A rubber flap, 6 mm thick and 228 wide, hangs in front of a steel cross-piece in a parts drawer and sets how thick a layer of parts leaves on the belt. Two M5 thumb screws, 200 mm apart, hold it; their collars are 12 mm in diameter. Design the piece between the collars and the rubber.

It must press the flap evenly over its whole width and let it slide up or down when the screws are loosened. The cross-piece's lower edge is 9 mm below the screws, and the flap has to bend freely below that. Pushed inward with 10 N at its tip, 41.5 mm below the edge, the flap levers the top outward. Parts may be oily. Two go in each cell, so 60 a year.

Two collars of 12 mm would only pinch the rubber at two spots and let it bulge between them. A bar can spread their force if it doesn't bow away from the rubber, and it should be as wide as the flap: 228 mm.

It is 18 mm high with the screws on its middle line. Its lower edge thus lies level with the cross-piece's, 9 mm below the screws, and leaves the flap free to bend from there.

The push of 10 N at 41.5 mm becomes 10 x 41.5 / 9 = 46 N outward at the bar. Spread over the 200 mm between screws, it bends 3 mm of steel to (46 x 200 / 8) / (18 x 3² / 6) = 43 MPa, which is harmless.

Its stiffness is not enough, though. The same 46 N would bow a flat bar by 5 x 46 x 200³ / (384 x 193 000 x 18 x 3³ / 12) = 0.6 mm, but spread evenly it squeezes the rubber, at about 6 MPa, by only 0.01 mm. A flat bar would thus press near the screws and hardly at all midway, and miss the even pressure. So this one has a bow of 2 mm toward the rubber, between the screws, in the curve that an even load would give it: bent most midway, and running out straight at the screws. Tightened just until it lies flat, it then presses with 46 x 2 / 0.61 = 150 N, three times the push, at 43 x 150 / 46 = 140 MPa; 304 yields at about 210. An even arc won't do: pulled flat, it again presses only near the screws. Strips of paper between bar and rubber show whether it grips midway too. To let the flap slide, the screws are backed off by the same 2 mm, which is two and a half turns.

The bar is laser-cut from 304, which oily parts don't attack, with 5.5 mm holes. Its corners are rounded to 4 mm, since fingers work here. That doesn't blunt the sharp edges that the laser leaves, so these are broken by 0.3 mm all round before the bar is bent.

The model, in FreeCAD:

```python
"""Gate bar. x is counted from the flap's outer face, y from the drawer's middle and z from the floor under the cell: the screws are at z = 999."""

import FreeCAD as App
import Part
from FreeCAD import Vector

X, Z = Vector(1, 0, 0), Vector(0, 0, 1)
BOTH = (-1, 1)
CLEAR = {3: 3.4, 4: 4.5, 5: 5.5, 6: 6.6, 8: 9, 10: 11, 16: 17.5}  # ISO 273 medium
FRAME_T = 3
ROLLER_D = 50
ROLLER_Z = 912
BELT_T = 1.5
BELT_TOP = ROLLER_Z + ROLLER_D / 2 + BELT_T
GATE_HALF = 114
GATE_OPENING = 51
GATE_EDGE = BELT_TOP + GATE_OPENING + 0.5
GATE_BAR_H = 18
GATE_BOW = 2  # midway between the screws, toward the flap
GATE_BOLT_Y = 100
GATE_BOLT_Z = GATE_EDGE + GATE_BAR_H / 2


def plate(corner, length, width, height, r):
    """A plate with round corners, its thickness along X."""
    box = Part.makeBox(length, width, height, corner)
    return box.makeFillet(r, [e for e in box.Edges if e.BoundBox.XLength > length / 2])


def bow_section(z):
    """The bent bar seen from above, with spare length: the curve of a beam under an even load between the screws, and straight beyond them."""
    lean, end = 0.8 * GATE_BOW, 1.5 * GATE_BOLT_Y
    edges = []
    for x in (0, FRAME_T):
        curve = Part.BezierCurve()
        curve.setPoles([
            Vector(x, -GATE_BOLT_Y, z),
            Vector(x - lean, -GATE_BOLT_Y / 2, z),
            Vector(x - 2 * lean, 0, z),
            Vector(x - lean, GATE_BOLT_Y / 2, z),
            Vector(x, GATE_BOLT_Y, z),
        ])
        edges.append(curve.toShape())
    for s in BOTH:
        edges += Part.makePolygon([
            Vector(0, s * GATE_BOLT_Y, z),
            Vector(lean, s * end, z),
            Vector(FRAME_T + lean, s * end, z),
            Vector(FRAME_T, s * GATE_BOLT_Y, z),
        ]).Edges
    return Part.Face(Part.Wire(Part.sortEdges(edges)[0]))


def make_gate_bar():
    """Clamps the flap to the cross-piece. It is drawn free, with its bow in the flap's place; the screws pull it flat.
    Its edges are drawn sharp, and broken by 0.3 before it is bent"""
    bar = plate(Vector(-2 * FRAME_T, -GATE_HALF, GATE_EDGE), 4 * FRAME_T, 2 * GATE_HALF, GATE_BAR_H, 4)
    bar = bar.common(bow_section(GATE_BOLT_Z - GATE_BAR_H).extrude(Z * (2 * GATE_BAR_H)))
    holes = [Part.makeCylinder(CLEAR[5] / 2, FRAME_T + 2, Vector(-1, s * GATE_BOLT_Y, GATE_BOLT_Z), X) for s in BOTH]
    return bar.cut(holes)


result = make_gate_bar()
Part.show(result)
```
